The left side member of a spraying quadcopter's ladder frame joins the front and rear hinge blocks, and three leads of up to 4.5 mm run inside it. From its middle (u forward, w up), M6 bolts for hinge blocks and cross beams lie at u ±176 and ±228, w ±21, where inserts back the walls; M5 leg bolts enter from below at u ±196 and ±216; M4 blind nuts in 6 mm holes sit outside at (121, −19), (149, −19), (−121, 19) and (−149, 19), inside at (30, −22), (−50, 14), (−72.1, −9.0) and (−89.5, −13.6), and below at u −126 and −4; a latch ball needs 3.5 mm holes inside at (50.5, −7.7) and (55, −22). Peak lift bends it upright by 167 N m, in spray mist; we need 400 a year.

Upright bending governs, and the leads need a duct, so the rail is a closed box standing on edge: 60 x 25 mm with 2 mm walls. The closed section also resists the twist from arms that reach outward.

The plain section has a modulus of 4,756 mm³. The 6 mm hole in the bottom wall at u −4 cuts that to about 4,250, so 167 N m gives 39 MPa. 6061-T6 yields at about 240 MPa.

Stock box section is sawn to 486 mm, which leaves 15 mm beyond the outer bolts, then drilled and anodised against the spray. There is no welding, which would soften the T6 temper.

The corner holes are 6.6 mm and pass both side walls, so the bolts clamp through wall and insert. Every other hole goes through one wall only and leaves the opposite wall whole.

CAD program (CadQuery, mm):

```python
"""Rail left."""

import math
import cadquery as cq

SLOPE, FRAME_Z = 15, 408
RAIL_END = 243
RAIL_H = 60
RAIL_W = 25
RAIL_WALL = 2
BOLT_U, SCREW_U, BOLT_W = 228, 176, 21  # the four M6 of each corner
LEG_BOLT_U = (196, 216)
CLIP_U = 135
CLIP_BOLT_U = 14
CLIP_BOLT_W = 19
TANK_LUG = (30, 2)
TANK_HOOK_PIVOT = (TANK_LUG[0], -22)
TANK_HOOK_OPEN = 35
DETENT_R, DETENT_HOLE = 25, 3.5  # a sprung ball in the hook drops into one hole of the rail when it is shut, and into another when it is open


def sin(angle):
    return math.sin(math.radians(angle))


def cos(angle):
    return math.cos(math.radians(angle))


def polar(radius, angle):
    return radius * cos(angle), radius * sin(angle)


def rod(places, d, start, end, plane="XY"):
    """Round bosses along a plane's normal, d across."""
    return cq.Workplane(plane).workplane(offset=start).pushPoints(places).circle(d / 2).extrude(end - start)


END = "YZ"  # sketch in (y, z), extrude along +x
SIDE = "XZ"  # sketch in (x, z), extrude along -y


def to_frame(x, z):
    return x * cos(SLOPE) - (z - FRAME_Z) * sin(SLOPE), x * sin(SLOPE) + (z - FRAME_Z) * cos(SLOPE)


CORNER_HOLES = [(u, w) for u in (SCREW_U, BOLT_U) for w in (-BOLT_W, BOLT_W)]
CLIP_HOLES = [(k * (CLIP_U + d), -k * CLIP_BOLT_W) for k in (-1, 1) for d in (-CLIP_BOLT_U, CLIP_BOLT_U)]
HOSE_CLIP_U, BUFFER = (-126, -4), (-50, 14)  # under the rail; u and w on its inner face
RIVET_HOLE = 6
STOP_Z = 418
STOP_SCREW_X = (-90, -72)
STOP_HOLES = [to_frame(x, STOP_Z) for x in STOP_SCREW_X]
INNER_NUTS = [BUFFER, *STOP_HOLES, TANK_HOOK_PIVOT]
DETENT_PLACES = [polar(DETENT_R, angle) for angle in (TANK_HOOK_OPEN, 0)]  # from the hook's pivot: shut, and open
DETENT_HOLES = [(TANK_HOOK_PIVOT[0] + u, TANK_HOOK_PIVOT[1] + w) for u, w in DETENT_PLACES]
side = 1

result = (
    cq.Workplane(END)
    .rect(RAIL_W, RAIL_H)
    .rect(RAIL_W - 2 * RAIL_WALL, RAIL_H - 2 * RAIL_WALL)
    .extrude(RAIL_END, both=True)
    .cut(rod([(k * u, w) for k in (-1, 1) for u, w in CORNER_HOLES], 6.6, -RAIL_W, RAIL_W, SIDE))
    .cut(rod(CLIP_HOLES, RIVET_HOLE, 0, -side * RAIL_W, SIDE))
    .cut(rod(INNER_NUTS, RIVET_HOLE, 0, side * RAIL_W, SIDE))
    .cut(rod(DETENT_HOLES, DETENT_HOLE, 0, side * RAIL_W, SIDE))
    .cut(rod([(k * u, 0) for k in (-1, 1) for u in LEG_BOLT_U], 5.5, -RAIL_H / 2, -RAIL_H / 2 + RAIL_WALL))
    .cut(rod([(u, 0) for u in HOSE_CLIP_U], RIVET_HOLE, -RAIL_H / 2, -RAIL_H / 2 + RAIL_WALL))
)
```
